At the elbow of a machine tending arm, ten screw heads lie in an open recess about 110 mm across, in the end of a 140 mm round hub, and need protection from chips and knocks. The hub's face has four M5 threads on a 125 mm circle round its axis. In the centre a 26 mm column stands level with that face and holds a grease plug with a 16 mm head, 3.5 mm high, which a fitter must be able to take out while the cover stays on. There is one such place in each arm, and 200 arms are built a year.

Nothing loads this cover except a stray knock, so a flat disc cut by laser from 3.04 mm S235 is enough, painted with the arm. A pressed or turned lid would need tooling or more time and protect no better.

At 139 mm across it stays 0.5 mm inside the hub's edge all round, so small errors of the casting don't leave a lip sticking out. Four 5.5 mm holes match the M5 threads.

The centre hole is 18 mm, 1 mm clear of the plug's head on each side. The plug then seals on the column itself and not on the sheet, and grease can be drained with the cover in place. The sheet is nearly as thick as the plug's head is high, so the head is well shielded too.

The part in OpenSCAD (millimetres):

```openscad
// J3 cap. z runs outward along the hub's axis; the hub's face, on which the cap lies, is at z = 194.

$fn = 192;

clear = 5.5;  // M5, ISO 273
sink = 18;    // around the M10 plug
SHEET = 3.04;

// J3 hub
boss = 140;
recess = 110;
top = 194;

module cap_bolts() {
    for (k = [0 : 3])
        rotate(45 + 90 * k)
            translate([(boss + recess) / 4, 0])
                children();
}

translate([0, 0, top])
    linear_extrude(SHEET)
        difference() {
            circle(d = boss - 1);
            cap_bolts() circle(d = clear);
            circle(d = sink);
        }
```
